A sliding saddle carries a column beside a doner machine, and the column's cables lie in a 36 mm wide channel cut through the saddle. Between the column and the machine's wall that channel is open on top, and fat drips there. It needs a lid.

Datum: the saddle's top face, at the column's side face, on the channel's centreline.
- The column's side panel is 2 mm thick and ends 2 mm above the saddle. Behind it the column's foot plate lies on the saddle and covers the channel, but only from 2.5 mm behind the side face.
- The machine's wall stands 24 to 26 mm from the column. The saddle slides along it through a slot that leaves 3 mm above the saddle. Brush bristles sweep over the top.
- The saddle has two M4 tapped holes 40 mm from the column, 25 mm either side of the centreline.

The lid must close the channel from the column to beyond the wall. No load. It comes off when cables are changed. 150 a year.

Height decides this piece: only 3 mm is free above the saddle where it passes the wall. A flat lid of 1 mm 304 stainless leaves 2 mm, and the laser cuts it in one step.

It is 48 by 64 mm. One end reaches 1 mm under the column's panel, which stops that end from lifting more than 1 mm without a screw. The other end lies 47 mm from the column, 21 mm past the wall, so what drips outside falls on the lid. At the column the lid alone isn't tight: it stops 1.5 mm short of the foot plate, and fat that runs down the panel can creep through the 1 mm gap above the lid into that slit. Once the column stands, a bead of silicone fills this gap along the lid's 64 mm. Beside the lid the gap under the panel is 2 mm high and leads into the same slit, so at both corners the bead also fills it down to the saddle and 2.5 mm in, to the foot plate. The hood over the wall's slot leaves only 8 mm beside the column, so the silicone is pressed in from above through a 6 mm tube on the nozzle, with its mouth cut slantwise to face the gap. The bead is cut when the lid comes off, and a new one is laid when the lid is back.

Two 4.5 mm holes match the saddle's threads, 7 mm from the inner end. An M4 button head is 2.2 mm high and with the lid would stand 3.2 mm, too much for the slot. At 40 mm from the column the heads stay inside the wall and never pass through it. The corners have a 3 mm radius for the hand that takes the lid off. The bristles never meet them: they cross the two straight edges just outside the wall, so the laser's burr must come off there.

CAD program (build123d, mm):

```python
"""Upper cable cover. z = 0 is the saddle's top face; the brief's datum lies at x = -364, y = 31, and x runs from the column into the machine."""

import math
from collections import namedtuple
from build123d import *

Z = Vector(0, 0, 1)
SIDES = (-1, 1)
CLEAR = {3: 3.4, 4: 4.5, 5: 5.5, 6: 6.6, 8: 9, 10: 10.5}  # clearance holes, ISO 273
FOIL = 1
Panel = namedtuple("Panel", "face normal t")


def sin(angle):
    return math.sin(math.radians(angle))


def tan(angle):
    return math.tan(math.radians(angle))


def grid(us, vs):
    return [(u, v) for u in us for v in vs]


def xy(points, z=0):
    return [(p[0], p[1], z, *p[2:]) for p in points]


def spot(point):
    return Vector(*tuple(point)[:3])


def sketch(corners):
    """A flat face through corners (x, y, z); a fourth number rounds that corner."""
    points, ends = [spot(c) for c in corners], []
    for k, corner in enumerate(corners):
        here, radius = points[k], tuple(corner)[3] if len(tuple(corner)) > 3 else 0
        if not radius:
            ends.append((here, None, here))
            continue
        back, on = (points[k - 1] - here).normalized(), (points[(k + 1) % len(points)] - here).normalized()
        half = back.get_angle(on) / 2
        ends.append((here + back * (radius / tan(half)), here + (back + on).normalized() * (radius / sin(half) - radius), here + on * (radius / tan(half))))
    edges = []
    for (start, middle, end), (following, _, _) in zip(ends, ends[1:] + ends[:1]):
        if middle is not None:
            edges.append(Edge.make_three_point_arc(start, middle, end))
        if (following - end).length > 1e-6:
            edges.append(Edge.make_line(end, following))
    return Face(Wire(edges))


def tab(corners, t, way):
    """A flat panel, t thick toward way: a plate, or the first panel of a folded piece."""
    face = sketch(corners)
    normal = face.normal_at() * (1 if face.normal_at().dot(way) > 0 else -1)
    extrude(face, t, dir=normal)
    return Panel(face, normal, t)


def holes(d, way, points, depth=12):
    """Round holes along way, depth to both sides of each point."""
    add([Solid.make_cylinder(d / 2, 2 * depth, Plane(spot(p) - way * depth, z_dir=way)) for p in points], mode=Mode.SUBTRACT)


CABLE_WAY_Y = 31
CABLE_WAY_HALF = 18
CABLE_COVER_Y = [CABLE_WAY_Y + s * (CABLE_WAY_HALF + 7) for s in SIDES]
UPPER_COVER_SCREWS = grid([-324], CABLE_COVER_Y)


def cable_cover(start, screws, *notch):
    end, front, rear = screws[0][0] + 7, CABLE_COVER_Y[0] - 7, CABLE_COVER_Y[1] + 7
    with BuildPart() as part:
        tab(xy([(start, front, 3), (end, front, 3), (end, rear, 3), *notch, (start, rear, 3)]), FOIL, Z)
        holes(CLEAR[4], Z, xy(screws))
    return part.part


COLUMN_X = -430
COLUMN_HALF = 66

result = cable_cover(COLUMN_X + COLUMN_HALF - 1, UPPER_COVER_SCREWS)  # the end under the column's panel is sealed with silicone once the column stands
```
